- Holds three 304 stainless tubes where they leave the back of a benchtop vacuum oven, so that hoses and spanners don't load the valves at their far ends.
- Seen from behind, from the centre of the group, all on one level: vent tube, 6.35 mm, 60 mm left; gas tube, 6.35 mm, 16 mm left; vacuum tube, 9.53 mm, 60 mm right.
- It lies against the inside of the rear panel, which is 1.2 mm sheet. The panel has a 27 mm opening round each tube and four 4.8 mm holes at 162 by 36 mm about the same centre.
- The panel must come off over the tubes' fittings while the tubes stay in place.
- The panel's top flange is 41 mm above the centre.
- Indoor air, near room temperature. 300 a year.

The rear panel can't hold the tubes itself, since it has to come off over their fittings. A separate plate stays behind with them and closes the panel's 27 mm openings.

It is a flat 304 blank, 180 by 54 by 2 mm, laser-cut. Being of the tubes' own steel, it can be welded to them, and it is passivated afterwards. The three holes are 0.2 mm larger than their tubes: enough to slide them in, with little gap for the weld to fill.

Four 3.5 mm pilot holes at 162 by 36 mm take 4.2 mm tapping screws through the panel, so there are no loose nuts behind it. Their spread resists a spanner's twist. They sit 83 mm from the centre, so each 10 N·m puts about 10 / (4 × 0.083) = 30 N on a screw.

The model, in CadQuery:

```python
"""Bulkhead."""

import cadquery as cq

WELD_GAP = 0.2
THICK_PILOT = 3.5
SMALL = 6.35
LARGE = 9.53
TUBE_D = (SMALL, SMALL, LARGE, SMALL)
PORT_Y = (-190, -146, -70)
BULKHEAD_Y = -130
BULKHEAD = (180, 54, 2)
BULKHEAD_SCREWS = (162, 36, 2, 2)


def plate(width, height, t, corner=2):
    return cq.Workplane("XY").rect(width, height).extrude(t).edges("|Z").fillet(corner)


p = plate(*BULKHEAD)
for y, d in zip(PORT_Y, TUBE_D):
    p = (
        p.faces(">Z")
        .workplane(origin=(0, 0, 0))
        .pushPoints([(y - BULKHEAD_Y, 0)])
        .hole(d + WELD_GAP)
    )
p = (
    p.faces(">Z")
    .workplane(origin=(0, 0, 0))
    .rarray(*BULKHEAD_SCREWS)
    .hole(THICK_PILOT)
)

result = p
```
